This is the tilting body of a robot's wrist, between the arms of a fork, and all places count from the crossing of its tilt and roll axes. On the left, 45 mm out, it takes the tilt reducer (130 mm spigot, 11 mm long, twenty M6 on 152 mm); on the right, 57 mm out, a hollow bearing journal (50 mm spigot reaching in to 33 mm, six M5 on 65 mm); ahead, at 102 mm, the roll reducer (104 mm spigot, 10 mm long, sixteen M5 on 138 mm), whose shaft runs in two 12 × 32 × 10 mm bearings starting at 44 and 70 mm and meets a second shaft in a pair of 40.5 mm bevel gears. The fork's root is 95 mm behind; peak torques are 740 Nm in tilt and 400 Nm in roll, both gear spaces hold oil, the wrist can roll upside down, and 600 a year are needed.

Weight here loads every joint behind it, and the shape is two crossing hollows, so it is cast in A356. Sand casting over two cores suits 600 a year: one core forms the bevel gears' room along the tilt axis, the other the oil room behind the roll reducer.

Outside it is a drum of 87 mm radius with a 148 mm neck ahead. A small lug on its back reaches 90 mm, still 5 mm clear of the fork. The drum's thick rim takes the M6 threads: 740 Nm at 76 mm radius is 9.7 kN, or about 490 N a screw, which friction carries.

Three sides are milled. The three spigot bores have a 30° lead-in, 2 mm deep, so that O-rings enter uncut. The shaft's bearings share one 32 mm bore with a circlip groove. Each oil room has one M12 × 1.5 plug on the same side; rolled up it fills, rolled down it drains.

CAD program (FreeCAD, mm):

```python
"""Swivel housing."""

import math
import FreeCAD as App
import Part
from FreeCAD import Vector

PITCH = {5: 0.8, 6: 1}  # ISO 261
TAP_DRILL = {5: 4.2, 6: 5}
FINE = 1.5  # pitch of oil plugs and glands
BORE_CLIPS = {32: (33.7, 1.2)}  # DIN 472
CLIP_PLAY = 0.1
LEAD_IN = 0.5
SEAL_LEAD, SEAL_ANGLE = 2, 30  # the lead-in that an O-ring or a seal passes
SEAL_FLARE = SEAL_LEAD * math.tan(math.radians(SEAL_ANGLE))
ALLOY_STOCK = 3
DRILL_POINT = 140
X, Y, Z = Vector(1, 0, 0), Vector(0, 1, 0), Vector(0, 0, 1)

# strain wave gears: far side of the flange, spigot, and screws of the case (count, circle)
A5_FLANGE_TO, A5_SPIGOT, A5_CASE_RING = 55, 130, (20, 152)
A6_FLANGE_TO, A6_SPIGOT, A6_CASE_RING = 44, 104, (16, 138)
CHEEK_R = 70
THIN_IN = 100
SWIVEL_LUG, SWIVEL_LUG_TOP, SWIVEL_LUG_W, SWIVEL_LUG_Y = 112, 90, 24, (-30, 0, 8)  # on the drum's back: angle from the flange, radius, width, ends and parting
SWIVEL_R, SWIVEL_END, NECK_D = 87, -57, 148
A6_FACE = 146
TRUNNION_PILOT, TRUNNION_RING = 50, (6, 65)


def facing(origin, way, x):
    """The placement at origin whose z looks along way."""
    return App.Placement(origin, App.Rotation(x, way.cross(x), way, "ZXY"))


def offset(on, height):
    return on * App.Placement(Vector(0, 0, height), App.Rotation())


def ring(count, circle):
    """Even spots on a circle, half a step off the X axis."""
    angles = [math.radians((180 + 360 * k) / count) for k in range(count)]
    return [Vector(circle / 2 * math.cos(a), circle / 2 * math.sin(a), 0) for a in angles]


def outline(corners):
    """Wire through corners (x, y) or (x, y, radius)."""
    points = [Vector(c[0], c[1], 0) for c in corners]
    turns = []
    for i, corner in enumerate(corners):
        p = points[i]
        if len(corner) < 3 or not corner[2]:
            turns.append((p, None, p))
            continue
        radius = corner[2]
        a = (points[i - 1] - p).normalize()
        b = (points[(i + 1) % len(points)] - p).normalize()
        half = a.getAngle(b) / 2
        reach = radius / math.tan(half)
        middle = p + (a + b).normalize() * (radius / math.sin(half) - radius)
        turns.append((p + a * reach, middle, p + b * reach))
    edges = []
    for (start, middle, end), following in zip(turns, turns[1:] + turns[:1]):
        if middle is not None:
            edges.append(Part.Arc(start, middle, end).toShape())
        edges.append(Part.LineSegment(end, following[0]).toShape())
    return Part.Wire(edges)


def panel(width, height, radius, about):
    x, y = about
    return outline([(x + i * width / 2, y + j * height / 2, radius) for i, j in ((-1, -1), (1, -1), (1, 1), (-1, 1))])


def steps(start, *lengths):
    """Profile along a shaft or bore from z = start; each length is (diameter, z where it ends)."""
    out = []
    for d, end in lengths:
        out += [(d / 2, start), (d / 2, end)]
        start = end
    return out


def turn(profile, on):
    """Revolves (radius, z) corners about the placement's z axis."""
    face = Part.Face(outline(profile))
    face.rotate(Vector(0, 0, 0), X, 90)
    return face.revolve(Vector(0, 0, 0), Z, 360).transformed(on.toMatrix())


def holes(on, spots, d, thread):
    """Blind holes that go in from a plane, tapped M d over the length thread."""
    drill, deep = TAP_DRILL[d], thread + 3 * PITCH[d]
    tip = drill / 2 / math.tan(math.radians(DRILL_POINT / 2))
    profile = [(0, 2), *steps(2, (d, -thread), (drill, -deep)), (0, -deep - tip)]
    return [turn(profile, on * App.Placement(spot, App.Rotation())) for spot in spots]


def mill(on, d, height):
    """A milled face or bore: all above the plane, up to height, inside a diameter."""
    return Part.makeCylinder(d / 2, height).transformed(on.toMatrix())


def fit(on, d, height, deep=LEAD_IN, wide=LEAD_IN):
    """A bore with a lead-in at its mouth."""
    r = d / 2
    return turn([(0, 0), (r, 0), (r, height - deep), (r + wide, height), (0, height)], on)


def clip_groove(on, bore):
    """DIN 472 groove whose near flank is the plane."""
    groove, thick = BORE_CLIPS[bore]
    return mill(on, groove, thick + CLIP_PLAY)


def oil_hole(on, depth, thread):
    """For screw plugs M12 x 1.5, DIN 906 and DIN 908."""
    return turn([(0, 2), *steps(2, (12, -thread), (12 - FINE, -depth)), (0, -depth)], on)


def zero_slot(on, radius):
    """Across a rim, on +y. With the joint at zero, a gauge blade drops into this slot and the one on the next link."""
    r, low, high = 2, radius - 1, radius + 9
    key = Part.Wire([
        Part.LineSegment(Vector(r, low, 0), Vector(r, high, 0)).toShape(),
        Part.Arc(Vector(r, high, 0), Vector(0, high + r, 0), Vector(-r, high, 0)).toShape(),
        Part.LineSegment(Vector(-r, high, 0), Vector(-r, low, 0)).toShape(),
        Part.Arc(Vector(-r, low, 0), Vector(0, low - r, 0), Vector(r, low, 0)).toShape()])
    return Part.Face(key).extrude(Vector(0, 0, 6)).transformed(offset(on, -6).toMatrix())


ORIGIN = Vector(0, 0, 0)
SIDE = facing(ORIGIN, Vector(0, -1, 0), X)  # seen from the robot's right: x ahead, y up, heights toward -Y
LEFT = facing(ORIGIN, Y, X)
DRUM = facing(ORIGIN, Y, Vector(-1, 0, 0))
A5_SEAT = THIN_IN - A5_FLANGE_TO
A6_SEAT = A6_FACE - A6_FLANGE_TO
AHEAD = facing(ORIGIN, X, Y)
A6_BEARINGS = (44, 70)


def swivel_skin():
    drum = turn([(0, -84), (62, -84), (82, -34, 120), (SWIVEL_R, 0), (SWIVEL_R - 1.6, 84), (0, 84)], DRUM)
    neck = mill(AHEAD, NECK_D, A6_SEAT + 4)
    skin = drum.fuse(neck)
    # the seam between drum and neck
    seam = []
    for e in skin.Edges:
        if e.Length < 1e-6:
            continue
        p = e.valueAt((e.FirstParameter + e.LastParameter) / 2)
        if 0 < p.x < 90 and abs(math.hypot(p.y, p.z) - NECK_D / 2) < 0.01:
            seam.append(e)
    skin = skin.makeFillet(8, seam)
    sections = []
    for y in SWIVEL_LUG_Y:
        section = panel(30 - abs(y) / 8, SWIVEL_LUG_W - abs(y) / 8, 4, (SWIVEL_LUG_TOP - 15, 0))
        place = offset(SIDE, -y) * App.Placement(ORIGIN, App.Rotation(Z, SWIVEL_LUG))
        sections.append(section.transformed(place.toMatrix()))
    skin = skin.fuse(Part.makeLoft(sections, True, True))
    skin = skin.cut(turn([(0, ALLOY_STOCK - SWIVEL_END), (CHEEK_R + 3, ALLOY_STOCK - SWIVEL_END), (CHEEK_R + 4, 90), (0, 90)], SIDE))
    return skin.cut(turn([(0, A5_SEAT + ALLOY_STOCK), (SWIVEL_R + 1.5, A5_SEAT + ALLOY_STOCK), (SWIVEL_R + 2.5, 90), (0, 90)], LEFT))


def swivel_room():
    low, high = SWIVEL_END - ALLOY_STOCK, A5_SEAT + ALLOY_STOCK
    # gear room
    room = turn([(0, low), (21, low), (21.5, -32), (54, -30, 8), (55, 20), (58, 30), (58, high), (0, high)], DRUM)
    return room.cut(mill(offset(AHEAD, 40), 46, 30))


def swivel_pocket():
    # oil room behind the A6 reducer
    pocket = turn([(0, 94), (22, 94), (23, 63, 3), (31, 63, 5), (41, 69, 5), (42, 94), (47, 97), (48, 150), (0, 160)], AHEAD)
    return pocket.cut(Part.makeBox(34, 30, 38, Vector(50, 26, -19)))  # leaves metal round two screws of the A5 reducer


def swivel_casting():
    return swivel_skin().cut(swivel_room()).cut(swivel_pocket())


SWIVEL_CUTS = [
    mill(offset(LEFT, A5_SEAT), 2 * SWIVEL_R + 1, 7),  # A5 flange face
    fit(offset(LEFT, A5_SEAT - 12), A5_SPIGOT, 12, SEAL_LEAD, SEAL_FLARE),  # A5 spigot bore
    *holes(offset(LEFT, A5_SEAT), ring(*A5_CASE_RING), 6, thread=13),
    mill(offset(SIDE, -SWIVEL_END), 2 * CHEEK_R + 10, 20),  # trunnion face
    fit(offset(SIDE, 29), TRUNNION_PILOT, -SWIVEL_END - 29, SEAL_LEAD, SEAL_FLARE),  # trunnion bore
    *holes(offset(SIDE, -SWIVEL_END), ring(*TRUNNION_RING), 5, thread=12),
    mill(offset(AHEAD, A6_SEAT), NECK_D + 24, 6),  # A6 flange face
    fit(offset(AHEAD, A6_SEAT - 11), A6_SPIGOT, 11, SEAL_LEAD, SEAL_FLARE),  # A6 spigot bore
    fit(offset(AHEAD, A6_BEARINGS[0]), 32, A6_SEAT - 11 - A6_BEARINGS[0]),  # A6 shaft's bearing seat
    mill(offset(AHEAD, 33), 26, A6_BEARINGS[0] - 33),  # way for the shaft
    clip_groove(offset(AHEAD, A6_BEARINGS[1] + 10), 32),
    *holes(offset(AHEAD, A6_SEAT), ring(*A6_CASE_RING), 5, thread=10.2),
    zero_slot(offset(AHEAD, A6_SEAT), NECK_D / 2)]
SWIVEL_PLUGS = [oil_hole(facing(Vector(x, 0, -z), Vector(0, 0, -1), Y), 35, 14) for x, z in ((0, SWIVEL_R), (79, NECK_D / 2))]  # the whole wrist rolls to turn them up to fill and down to drain

swivel = swivel_casting().cut(SWIVEL_CUTS)
for plug in SWIVEL_PLUGS:
    swivel = swivel.cut(plug)

result = swivel.removeSplitter()
Part.show(result)
```
